Inside a robot joint, the hub passes torque from the gear's thin steel cup to the output flange. Heights are from its front face.

- In front: an aluminium flange with eight M6 screws on Ø40, reaching 9.5 mm into the hub.
- Round it: a crossed roller bearing's inner ring, of steel, 50 mm bore. The ring's rear face lies at 10 mm and must be clamped from behind, within Ø63.
- Behind: the gear cup's boss, seated at 13.2 mm, with eight M6 screws on Ø30 that reach 8.7 mm in.
- Through it: a steel tube of Ø20.03, pressed in.
- The gear needs centring within 0.01 mm of play, also 40 °C above the shop's temperature.
- Peak torque is 217 N m, by friction alone. The screws are of class 12.9. 1,200 hubs are needed a year.

Centring when warm decides the material. An aluminium hub would outgrow the steel ring by 50 × 11.5e-6 × 40 = 0.023 mm, more than the 0.01 mm of play, and would force the bearing. So the hub is turned from 42CrMo4, which grows with the ring.

Its shape is a Ø50 pilot, 10 mm long, and a Ø60 flange of 3.2 mm that clamps the ring's rear face without touching the outer one. The bore is Ø20 for the tube.

Both screw circles are tapped right through, one used from each side. Turned 22.5° to each other, their nearest holes are 8.4 mm apart, which leaves 2.4 mm of steel between the threads.

The inner circle is the weaker: 8 × 16 kN × 0.12 × 0.015 m = 230 N m. That is only 6 % over the peak, so these screws need controlled tightening.

CAD program (CadQuery, mm):

```python
"""Large output hub. Its front face lies at z = 7, measured from the joint's seam, and +z leads to the gear cup."""

import cadquery as cq

LEAD = 0.4  # lead-in on bores, spigots and shaft ends
REGISTER = 0.01  # the play of the pilots that centre the gear's three parts on each other; they are turned to gauge

flange_pilot = 3
output = (8, 6, 40, 22.5)  # count, m, circle, start
bearing_bore, bearing_width, bearing_z = 50, 13, 4
seal_bore, hub_shoulder = 60, 3.2
boss_bore = 20
cup_bolts = (8, 6, 30, 0)

bearing_top = bearing_z + bearing_width
hub_z = bearing_z + flange_pilot
cup_z = bearing_top + hub_shoulder


def register(d):
    """The radius of a pilot that centres a part of the gear."""
    return (d - REGISTER) / 2


shoulder = (
    cq.Workplane("XY", origin=(0, 0, bearing_top))
    .circle(seal_bore / 2)
    .circle(boss_bore / 2)
    .extrude(hub_shoulder)
)

piece = (
    cq.Workplane("XY", origin=(0, 0, hub_z))
    .circle(register(bearing_bore))
    .circle(boss_bore / 2)
    .extrude(bearing_top - hub_z)
    .union(shoulder)
    .faces("<Z").edges().chamfer(LEAD)
    .faces(">Z").edges(cq.selectors.RadiusNthSelector(-1)).chamfer(LEAD)
)

for count, m, circle, start in (output, cup_bolts):
    piece = (
        piece.copyWorkplane(cq.Workplane("XY", origin=(0, 0, cup_z)))
        .polarArray(circle / 2, start, 360, count)
        .hole(m)
    )

result = piece
```
